This piece joins a saltwater fly reel to the rod. The rod's seat is a barrel of 9 mm radius with a hood at each end. The hoods accept a foot 58 to 64 mm long and 13 to 14 mm wide with tips about 1 mm thick, and hold it roughly 25 mm either side of the middle.

On the other side is the reel's frame, a cylinder of 60.35 mm radius whose axis lies across the rod. It offers a bridge 19.2 mm long in the rod's direction, with two M2.5 tapped holes at ±7.1 mm from the middle, 3.7 mm deep. The screws have 5 mm heads, 2.1 mm high, and nothing may touch the barrel but the saddle itself.

A 90 N line pull, 114 mm from the saddle, tips the foot along the rod with 10.2 N m. Salt water, frequent removal. 300 a year.

The hoods answer the 10.2 N m as a couple about 50 mm apart, so each blade carries some 204 N. Where a blade meets the pedestal, 10.3 mm from the middle, it is 3.6 mm thick and 13.7 mm wide. Taken as a flat strip it sees about 204 × 15/29 = 106 MPa, well inside what 6061-T6 stands.

The foot is 59.5 mm long. Its blades are round underneath and taper at 7.5° to 1 mm tips, so that they wedge into the hoods. The saddle has the barrel's 9 mm radius, and the base is hollowed to the frame's 60.35 mm so that it cannot rock. At the saddle's lowest line 3.3 mm of metal lies over the frame. That takes counterbores 2.4 mm deep, and the screw heads lie 0.3 mm below the barrel. Underside and outline are milled on a carrier, the saddle in soft jaws; then it is anodised black.

The model, in FreeCAD:

```python
"""Foot. Length along x; the origin is the bottom of the saddle."""

import FreeCAD as App
import Part
from FreeCAD import Vector
from math import radians, sqrt, tan

SMALL_CLEAR = 2.7
FRAME_D = 120.7
FOOT_BRIDGE = 19.2
FRAME_R = FRAME_D / 2
FOOT_L, FOOT_W, FOOT_CORNER = 59.5, 13.7, 4.5
SADDLE_R, SADDLE_DEPTH, FOOT_T = 9, 2.8, 3.3
TIP_T, TAPER, RAMP = 1, 7.5, 35  # underside of the blades
FOOT_SCREW_PITCH, FOOT_CBORE_D, FOOT_CBORE_DEPTH = 14.2, 6, 2.4  # the heads lie 0.3 under the saddle
FOOT_SCREWS = [(side * FOOT_SCREW_PITCH / 2, 0) for side in (-1, 1)]
FOOT_BASE = FOOT_T + FRAME_R - sqrt(FRAME_R**2 - (FOOT_BRIDGE / 2) ** 2)

ramp_run = (FOOT_BASE + SADDLE_DEPTH) / tan(radians(RAMP))

# Tapered blades, round underneath to enter the hoods
tip_r = SADDLE_R + TIP_T
middle_r = tip_r + FOOT_L / 2 * tan(radians(TAPER))
blades = Part.makeCone(
    tip_r, middle_r, FOOT_L / 2, Vector(-FOOT_L / 2, 0, SADDLE_R), Vector(1, 0, 0)
).fuse(
    Part.makeCone(middle_r, tip_r, FOOT_L / 2, Vector(0, 0, SADDLE_R), Vector(1, 0, 0))
)

# Pedestal
profile = Part.makePolygon([
    Vector(-FOOT_BRIDGE / 2, -FOOT_W, -FOOT_BASE),
    Vector(FOOT_BRIDGE / 2, -FOOT_W, -FOOT_BASE),
    Vector(FOOT_BRIDGE / 2 + ramp_run, -FOOT_W, SADDLE_DEPTH),
    Vector(-FOOT_BRIDGE / 2 - ramp_run, -FOOT_W, SADDLE_DEPTH),
    Vector(-FOOT_BRIDGE / 2, -FOOT_W, -FOOT_BASE),
])
pedestal = Part.Face(profile).extrude(Vector(0, 2 * FOOT_W, 0))

outline = Part.makeBox(
    FOOT_L, FOOT_W, FOOT_BASE + SADDLE_DEPTH, Vector(-FOOT_L / 2, -FOOT_W / 2, -FOOT_BASE)
)
upright = [e for e in outline.Edges if abs(e.Vertexes[0].Z - e.Vertexes[1].Z) > 1e-6]
outline = outline.makeFillet(FOOT_CORNER, upright)

rod = Part.makeCylinder(SADDLE_R, 2 * FOOT_L, Vector(-FOOT_L, 0, SADDLE_R), Vector(1, 0, 0))
frame = Part.makeCylinder(
    FRAME_R, 2 * FOOT_W, Vector(0, -FOOT_W, -FOOT_T - FRAME_R), Vector(0, 1, 0)
)

foot = blades.fuse(pedestal).common(outline).cut(rod).cut(frame)

# The counterbores start at the top face, so they are open through the saddle
for x, y in FOOT_SCREWS:
    hole = Part.makeCylinder(SMALL_CLEAR / 2, FOOT_BASE + SADDLE_DEPTH, Vector(x, y, -FOOT_BASE))
    cbore = Part.makeCylinder(
        FOOT_CBORE_D / 2, SADDLE_DEPTH + FOOT_CBORE_DEPTH, Vector(x, y, -FOOT_CBORE_DEPTH)
    )
    foot = foot.cut(hole).cut(cbore)

result = foot.removeSplitter()
Part.show(result)
```
